This floor of a benchtop vacuum oven carries 103 kg on four M6 feet at x ±198, y 20 and 570 (x from the centre line, y back from the case front, z up from the underside). Two chamber supports stand on it at y 184 and 336, an insulation board rests at z 73 over the warm wiring bay, and a housing 429.6 wide inside, open 364 wide in front, fixes at y 70, 295 and 520, z 13; the legs of its front frame, x 158 to 182 on both sides, y 26.9 to 29.5, reach down to z 105. At z 32 it holds a switch and lamp, 22.2 x 30.4, and a thermostat in front, at x -14, 15 and 65, and a 27.5 x 32 inlet and a cut-out behind, at x -110 and 0, and above that a screw of the back panel at z 62; nine M4 studs in the floor hold terminal blocks, earths and clips; at y 28, z 115, three 5 mm shoulder screws, x 0 and ±115, each pull rearward with 330 N and slide 1 mm; 400 a year.

Floor, control front and rear wall have to line up with a housing that drops over them, so I bend all three from one sheet of DC01 steel, 1.52 thick, laser cut and powder coated.

The front is 363 wide and fills the 364 opening with 0.5 to spare each side. Above the controls it steps back 28 and rises in a lip for the shoulder screws. Their holes are 7 mm, which gives the 5 mm shoulders 1 mm each way. By itself, the front would not hold these screws' pull: 3 x 330 N at z 115 would put 114 N m on its fold to the floor, 814 MPa in 363 x 1.52 of a steel that yields at 280 at most. So a steel stop 12 square and 18 long is welded on top of the step at each end, x 160 to 178, along its front and ends, before coating. Its rear face, at y 26.4, leaves 0.5 for the leg of the housing's front frame to come down behind it. The pull closes this gap with about 20 MPa in the fold; then each stop bears on its leg and passes it 495 N.

Flanges 22 high stiffen the floor along both sides and take the housing's screws in 3.2 pilots. They stop 4.6 short of front and rear, clear of the housing's own flanges. Over them the floor is 428.6 wide, 0.5 less on each side than the housing is inside, because an equal width would leave no room for the coating; the screws then draw the housing's sides to them. The rear wall is 73 high and turns 34 forward as a ledge for the insulation board. Eight slots of 4 x 30 in it vent the wiring bay. Long cut edges are broken by 0.3, because hands work past them during wiring.

CAD program (build123d, mm):

```python
"""Base. Floor with the control panel and sill in front, and the inlet's wall behind."""

from build123d import *

CASE_W, CASE_H, CASE_D = 432, 500, 590
SKIN = 1.21
BASE_T = 1.52
SEAM = 0.5
STILE, RECESS, LAP = 34, 28, 22
EDGE_BREAK, SHORT_EDGE = 0.3, 50  # screw holes and snap-in cut-outs are shorter, and stay square
FOOT_H = 32
FOOT_X = 198
FOOT_Y = 20
HALF = CASE_W / 2
TOP = FOOT_H + CASE_H
MID = TOP - HALF  # height of the chamber's axis
MOUTH = HALF - STILE
THROAT, MOUTH_SCREW_R, MOUTH_SCREW_PITCH = 158, 169, 115
MOUTH_SCREWS = [p for s in (-MOUTH_SCREW_R, MOUTH_SCREW_R) for k in (-MOUTH_SCREW_PITCH, 0, MOUTH_SCREW_PITCH) for p in ((k, s), (s, k))]
MOUTH_SCREWS.sort(key=lambda p: p[1])
MOUTH_HOLE = 7
STOP, STOP_L, STOP_X, STOP_Y = 12, 18, 169, 26.4  # the rear face is 0.5 in front of the housing's front frame
FEET = [(x, y) for x in (-FOOT_X, FOOT_X) for y in (FOOT_Y, CASE_D - FOOT_Y)]
SIDE_SCREWS = [(y, FOOT_H + 13) for y in (70, CASE_D / 2, CASE_D - 70)]
BACK_ROWS = (-222, -26, 170)
PILOT = 3.2
M4_CLEAR = 4.5
BORE = 305
WALL = 3.42
OUT = BORE / 2 + WALL
RIB_H = 30
BOARD_T = 25
JACKET = OUT + RIB_H  # half the room inside the insulation
DECK = MID - JACKET - BOARD_T
CONTROL_Z, SWITCH_X, LAMP_X, DIAL_X = 64, -14, 15, 65
CUT_OUT = (22.2, 30.4)
STAT_SPAN = 28
STAT_SCREWS = (-STAT_SPAN / 2, STAT_SPAN / 2)
HEATER_Y = (114, 260, 407)
LIMIT_X = 0
TRUNK_X = -55
CAPILLARY_X = -TRUNK_X
SLEEVE_D = 4
INLET_X, INLET_CUT = -110, (27.5, 32)  # IEC 60320 C14
BLOCKS, EARTHS = [(x, HEATER_Y[1]) for x in (-105, 105)], [(-140, 490), (10, 450)]  # the supply's earth has a stud to itself
CLIP_ARM = 8
TRUNK_D = 5
TRUNK_CLIPS = [(TRUNK_X, y) for y in (120, 265, 420)]
CAPILLARY_CLIPS = [(CAPILLARY_X, y) for y in (120, CASE_D - 120)]
CLIP_STUDS = [(x + d / 2 + CLIP_ARM, y) for clips, d in ((TRUNK_CLIPS, TRUNK_D), (CAPILLARY_CLIPS, SLEEVE_D)) for x, y in clips]
CUT = Mode.SUBTRACT


def folded(points, t, r=None):
    """Section of a bent sheet or bar, about its middle line."""
    with BuildSketch() as section:
        with BuildLine():
            FilletPolyline(*points, radius=(r or t) + t / 2)
        trace(line_width=t)
    return section.sketch


def brushed(sheet, t, size, also=()):
    """A sheet piece with its long cut edges, and the short ones that a hand meets, broken on both faces."""
    cut = sheet.faces().filter_by(lambda f: f.area < t * f.outer_wire().length / 2)
    return chamfer(cut.edges().filter_by(lambda e: e.length > SHORT_EDGE or e in also), size) if size else sheet


edge = EDGE_BREAK

t = BASE_T / 2
sill, lip, deck = MID - MOUTH - FOOT_H - t, RECESS + t, DECK - FOOT_H - t
side, inset = HALF - SKIN - SEAM - t, 3 * BASE_T  # the housing drops over the flanges
with BuildPart() as base:
    with BuildSketch(Plane.YZ):
        add(folded([(lip, MID - THROAT - FOOT_H), (lip, sill), (t, sill), (t, t),
                    (CASE_D - t, t), (CASE_D - t, deck), (CASE_D - STILE, deck)], BASE_T))
    extrude(amount=MOUTH - SEAM, both=True)
    with BuildSketch(Plane.XZ.offset(-inset)):
        add(folded([(-side, LAP), (-side, t), (side, t), (side, LAP)], BASE_T))
    extrude(amount=2 * inset - CASE_D)
    with BuildSketch(Plane.XZ.offset(3 * t - lip)), Locations((0, MID - FOOT_H)):
        with GridLocations(2 * (THROAT - SEAM) + STILE, 0, 2, 1):  # the legs of the housing's front frame come down here
            Rectangle(STILE, CASE_W)
        with Locations(MOUTH_SCREWS[:3]):
            Circle(MOUTH_HOLE / 2)
    extrude(amount=-2 * BASE_T, mode=CUT)
    with BuildSketch(Plane.XZ), Locations((0, CONTROL_Z - FOOT_H)):
        with Locations((SWITCH_X, 0), (LAMP_X, 0)):
            Rectangle(*CUT_OUT)
        with Locations((DIAL_X, 0)):
            Circle(5)
        with Locations([(DIAL_X, z) for z in STAT_SCREWS]):
            Circle(M4_CLEAR / 2)
    extrude(amount=-BASE_T, mode=CUT)
    with BuildSketch(Plane.XZ.offset(-CASE_D)):  # inlet, limit thermostat and vents
        with Locations((INLET_X, CONTROL_Z - FOOT_H)):
            Rectangle(*INLET_CUT)
        with Locations((LIMIT_X, CONTROL_Z - FOOT_H)):
            Circle(5)
            with Locations([(0, z) for z in STAT_SCREWS]):
                Circle(M4_CLEAR / 2)
        with Locations((105, CONTROL_Z - FOOT_H)), GridLocations(16, 0, 8, 1):
            SlotOverall(30, 4, rotation=90)
        with Locations((0, MID + BACK_ROWS[0] - FOOT_H)):
            Circle(PILOT / 2)
    extrude(amount=BASE_T, mode=CUT)
    with BuildSketch(Plane.YZ), Locations([(y, z - FOOT_H) for y, z in SIDE_SCREWS]):
        Circle(PILOT / 2)
    extrude(amount=HALF, both=True, mode=CUT)
    with Locations([(s * STOP_X, STOP_Y, MID - MOUTH - FOOT_H) for s in (-1, 1)]):  # stops, welded on; they bear on the frame's legs
        Box(STOP_L, STOP, STOP, align=(Align.CENTER, Align.MAX, Align.MIN))
    with BuildSketch():  # for clinch nuts M6 and clinch studs M4
        with Locations(FEET):
            Circle(8.7 / 2)
        with Locations(*BLOCKS, *EARTHS, *CLIP_STUDS):
            Circle(2)
    extrude(amount=BASE_T, mode=CUT)
vents = base.edges().filter_by(Axis.Z).filter_by(lambda e: LAP < e.center().X < MOUTH - BASE_T and e.center().Y > CASE_D - inset)

result = brushed(base.part, BASE_T, edge, vents)
```
